Two free wheels of a 47 g toy quadcopter sit on a fixed 1.5 mm carbon rod, and this part joins the rod's middle to the craft's back, where the buyer fits it by hand; it must bear 10 N upward, and 3 N upward or backward at the rod's end, 72.5 mm out. From the rod's centre, the back's flat deck is 4.1 mm down, with a 7.15 mm slot from 4.7 mm ahead to an open end 3 mm behind, flared over its last 0.4 mm; its lips are 1.1 mm thick over a room 10 mm wide and 3.5 deep, which is open above from 3 to 7.2 mm behind; further back, the craft's skin lies at least 6.5 mm down. A wall from 6 to 10 mm ahead has a passage 5.2 mm wide and 2 high on the deck, leading into a hollow.

The part drops in behind the deck and slides forward, so each load gets its own feature. A 7.0 mm keel in the slot takes the twist of 3 × 72.5 = 217 N mm, over a span of 6.8 mm, which it touches in two lengths of 3.4 and 1.8 mm. Ears 9.6 mm across run under the lips and take lift and roll; a 0.03 mm nip removes their play. A forked tongue passes the wall, its prongs springing in 0.4 mm each, and stops the part sliding back. The ears end 1.9 mm ahead of the rod, so the 10 N lift also tips the part forward, and the tongue's heel bears on the deck 2.8 mm further ahead with 10 × 1.9 / 2.8 = 6.8 N.

PA6 is tough enough for the prongs and ears. The sleeve is 33 mm long to steady the rod, with 3.7 mm ends.

A 33 mm bore of 1.56 mm would need a long, weak core pin. Instead the sleeve is open below in the middle and above at two necks, so the mould halves form it, and side pins make only the 4 mm end bores. The openings also take the glue. The price is a keel split under the rod, joined by a 0.7 mm arch and the glued rod. The mould halves' cores also pass each other 10.3 mm out on each side, over the way's height of 1.56 mm. On upright faces they would rub and let flash into the rod's way, so the middle opening overlaps each neck by 0.1 mm. That lets these faces lean by 3°, which takes 1.56 × tan 3° = 0.08 mm.

The model, in CadQuery:

```python
"""Axle holder. On the axle's centre, with the craft's nose toward -y; only AXLE_Z, DECK_Z and KEEL_Z count from a zero lower in the craft. Half shells, open below in the middle and above at the necks, lead the rod through both ends and take the glue."""

import math
import cadquery as cq

AXLE_Z = 21.5
HOOD_BACK_Y = -10
DECK_Z = 17.4  # the holder lies on this floor
SLOT_W, SLOT_H = 5.2, 2.0
DECK_T = 1.1
DECK_END_Y = 3
SHOE_W, SHOE_Y, SHOE_ROOM_W = 7.15, -4.7, 10  # a slot in the deck guides the holder's keel, and its ears run in the room under the lips
PIP_D = 1.2
AXLE_D = 1.5
GLUED_BORE = AXLE_D + 0.06
RUNNING_PLAY = 0.15
HOLDER_L, HOLDER_D, HOLDER_END_D, HOLDER_END_L, HOLDER_NECK_L = 33, 3.0, 3.7, 4, 2.2
HOLDER_LAP = 0.1  # the middle opening overlaps each neck this much, so that the mould's cores can shut on faces that lean by 3 degrees
BRACKET_W = 11.6
TONGUE_Y, TONGUE_PRONG, TONGUE_BARB = -14, 1.5, 0.5
TONGUE_W, TONGUE_T = SLOT_W - 0.2, SLOT_H - 0.2
KEEL_W, KEEL_Y = SHOE_W - RUNNING_PLAY, (SHOE_Y + 0.1, DECK_END_Y)
EAR_W, EAR_T, EAR_END_Y, EAR_NIP = SHOE_ROOM_W - 0.4, 1.2, -1.9, 0.03  # the ears spring the deck's lips a little, which takes up the play
KEEL_Z = DECK_Z - DECK_T + EAR_NIP - EAR_T


def lean(height, angle):
    return height * math.tan(math.radians(angle))


def both_sides(half):
    """A closed outline from its +x half."""
    return [*half, *[(-x, y) for x, y in reversed(half) if x]]


def turned(outline, rounds=()):
    """A piece of revolution from its (r, z) outline; rounds are (corner number, radius)."""
    profile = cq.Sketch().polygon([*outline, outline[0]])
    for corner, radius in rounds:
        nearest = cq.selectors.NearestToPointSelector((*outline[corner], 0))
        profile = profile.reset().vertices(nearest).fillet(radius)
    return cq.Workplane("XZ").placeSketch(profile.reset()).revolve(360, (0, 0, 0), (0, 1, 0))


def bracket_outline(reach=30):
    """The holder's bracket as seen from the front; it narrows downward."""
    return (
        cq.Workplane("XZ")
        .polyline(both_sides([(BRACKET_W / 2 - 0.5, DECK_Z - AXLE_Z), (BRACKET_W / 2 + 0.3, 1)]))
        .close()
        .extrude(reach, both=True)
    )


def holder_ways():
    """The rod's way through the holder: open below in the middle, and open above at the two necks."""
    neck, way = HOLDER_L / 2 - HOLDER_END_L - HOLDER_NECK_L, GLUED_BORE
    deep = AXLE_Z - KEEL_Z + 0.5
    middle = (
        cq.Workplane("YZ")
        .moveTo(way / 2, 0)
        .lineTo(way / 2 + lean(deep, 0.6), -deep)
        .lineTo(-way / 2 - lean(deep, 0.6), -deep)
        .lineTo(-way / 2, 0)
        .threePointArc((0, way / 2), (way / 2, 0))
        .close()
        .extrude(neck + HOLDER_LAP, both=True)
    )
    one_neck = (
        cq.Workplane("YZ", origin=(neck, 0, 0))
        .center(0, 2)
        .slot2D(4 + way, way, 90)
        .extrude(HOLDER_NECK_L)
    )
    return middle, one_neck.union(one_neck.mirror("YZ"))


def holder_keel():
    """The keel between the deck's lips takes a twist about z, and its ears under them take a roll or a lift."""
    half, (front, rear), foot, floor = KEEL_W / 2, KEEL_Y, KEEL_Z - AXLE_Z, DECK_Z - AXLE_Z
    keel = (
        cq.Workplane("XY", origin=(0, 0, foot))
        .polyline(both_sides([(half - 0.4, front), (half, front + 0.4), (half, rear)]))
        .close()
        .extrude(floor - foot)
    )
    heel = (
        cq.Workplane("XY", origin=(0, 0, floor))
        .polyline(both_sides([(half - 0.4, front), (half, front + 0.4), (half, -1)]))
        .close()
        .extrude(TONGUE_T)
    )
    ears = (
        cq.Workplane("YZ")
        .polyline([(front, foot), (EAR_END_Y, foot), (EAR_END_Y, foot + EAR_T), (front + 0.6, foot + EAR_T), (front, foot + EAR_T - 0.3)])
        .close()
        .extrude(EAR_W / 2, both=True)
    )
    core = (  # cored from below
        cq.Workplane("XY", origin=(0, (front - AXLE_D / 2) / 2, foot))
        .placeSketch(cq.Sketch().rect(KEEL_W - 3, 1.6).vertices().fillet(0.4).reset())
        .extrude(floor - foot, taper=1)
    )
    return keel.union(heel).union(ears).cut(core)


def holder_bores(reach=0.5):
    """The two bores for the rod, with their lead-ins; reach is how far they run out past the ends."""
    end, bore = HOLDER_L / 2, GLUED_BORE / 2
    pin = turned([(0, end - HOLDER_END_L), (bore + 0.01, end - HOLDER_END_L), (bore + 0.05, end - 0.3), (bore + 0.3, end), (bore + 0.3, end + reach), (0, end + reach)])
    pin = pin.rotate((0, 0, 0), (0, 1, 0), 90)
    return pin.union(pin.mirror("YZ"))


end = HOLDER_L / 2 - HOLDER_END_L
neck, floor = end - HOLDER_NECK_L, DECK_Z - AXLE_Z

holder = (
    cq.Workplane("YZ")
    .circle(HOLDER_D / 2)
    .extrude(neck, both=True)
    .cut(cq.Workplane("XY", origin=(0, 0, -HOLDER_D / 2)).box(2 * neck, HOLDER_D, 1.1))
)

bracket = (
    cq.Workplane("YZ")
    .polyline(both_sides([(HOLDER_D / 2 + 0.3, floor), (HOLDER_D / 2 + 0.2, -0.2), (HOLDER_D / 2 - 0.3, 0.6)]))
    .close()
    .extrude(BRACKET_W, both=True)
    .intersect(bracket_outline())
)

# the forked tongue that clicks behind the wall and keeps the keel from sliding back; its heel bears on the deck
half, catch, root = TONGUE_W / 2, HOOD_BACK_Y - 0.05, KEEL_Y[0]
prong = (
    cq.Workplane("XY", origin=(0, 0, floor))
    .polyline([
        (half, root), (half, catch), (half + TONGUE_BARB, catch - 0.4), (half + TONGUE_BARB, catch - 1), (half - 0.4, TONGUE_Y),
        (half - TONGUE_PRONG, TONGUE_Y), (half - TONGUE_PRONG, root - 0.5), (half - TONGUE_PRONG - 0.5, root),
    ])
    .close()
    .extrude(TONGUE_T)
)

# a pip marks the middle
pip = cq.Workplane(obj=cq.Solid.makeCone(PIP_D / 2, PIP_D / 4, 0.6, cq.Vector(0, 0, HOLDER_D / 2 - 0.2)))

sleeve = turned(
    [(0, neck), (HOLDER_END_D / 2 - 0.1, neck), (HOLDER_END_D / 2 - 0.1, end - 0.6), (HOLDER_D / 2, end), (HOLDER_END_D / 2, end),
     (HOLDER_END_D / 2, HOLDER_L / 2), (0, HOLDER_L / 2)],
    [(1, 0.3), (4, 0.25), (5, 0.3)],
).rotate((0, 0, 0), (0, 1, 0), 90)

# the sleeve slopes down to each neck
slope = (
    cq.Workplane("XZ")
    .polyline([(end, 0.6), (end, 2.6), (neck - 1.6, 2.6), (neck, 0.9), (neck, 0.6)])
    .close()
    .extrude(HOLDER_D, both=True)
)

middle_way, neck_ways = holder_ways()
result = (
    holder.union(bracket)
    .union(holder_keel())
    .union(prong)
    .union(prong.mirror("YZ"))
    .union(pip)
    .union(sleeve)
    .union(sleeve.mirror("YZ"))
    .cut(slope)
    .cut(slope.mirror("YZ"))
    .cut(middle_way)
    .cut(neck_ways)
    .cut(holder_bores())
)
```
